Four upright posts guide the lifting platform of a hospital robot, 800 a year in all. Each hangs from the platform and slides in a fixed guide. The guide is 105 mm long, with two plain bushes centred 78 mm apart that will follow your diameter. Measured from the guide's lower end with the platform up, the platform's underside is 168 mm higher. That covers the guide, 60 mm of travel and a 3 mm rubber ring. Above it the platform has a socket 18 mm deep with a hole for an M8 screw. Below, a stop disc is fixed to the post's end with another M8 screw, level with the guide's lower end. When the robot brakes hard with a full cabinet, each post takes 100 N m of bending at the upper bush. The bushes run dry, and the travel is slow.

Bending sets the diameter. At 20 mm the section modulus is 785 mm³, so 100 N m gives 127 MPa. At 16 mm it would be 249 MPa, and the post would bend 2.4 times as far, which a tall cabinet shows at its top. The bushes share the moment as a pair of 100 / 0.078 = 1.3 kN, or 2.6 MPa on a bush 25 mm long.

Dry plain bushes want a hard, smooth partner, so I take hardened and ground shafting and cut it to length. The ground surface needs no further work. The length is 168 mm plus the 18 mm socket: 186 mm.

Both ends are tapped M8, 18 mm deep. The thread lies in the soft core inside the hard skin, so an ordinary tap cuts it. A 1 mm chamfer at each end leads the post into its bushes without scraping their lining.

The model, in FreeCAD:

```python
"""Guide post."""

import FreeCAD as App
import Part
from FreeCAD import Vector

PITCH = {3: 0.5, 4: 0.7, 5: 0.8, 6: 1, 8: 1.25, 10: 1.5}
STROKE = 60
FRAME_Z = 374
POST_D = 20
GUIDE_L = 105
POST_SOCKET = 18
LIFT_BUFFER_T = 3
GUIDE_Z = FRAME_Z - STROKE - LIFT_BUFFER_T - GUIDE_L
POST_L = FRAME_Z + POST_SOCKET - GUIDE_Z
Z = Vector(0, 0, 1)


def blind_holes(shape, d, places, depth):
    """Tapped holes: the thread, and the tap drill's hole three pitches deeper."""
    for point, inward in places:
        shape = shape.cut(Part.makeCylinder(d / 2, depth, point, inward))
        shape = shape.cut(Part.makeCylinder((d - PITCH[d]) / 2, depth + 3 * PITCH[d], point, inward))
    return shape


POST_TAPPED = 18

guide_post = Part.makeCylinder(POST_D / 2, POST_L)
guide_post = guide_post.makeChamfer(1, [e for e in guide_post.Edges if isinstance(e.Curve, Part.Circle)])

result = blind_holes(guide_post, 8, [(Vector(0, 0, 0), Z), (Vector(0, 0, POST_L), -Z)], POST_TAPPED)
Part.show(result)
```
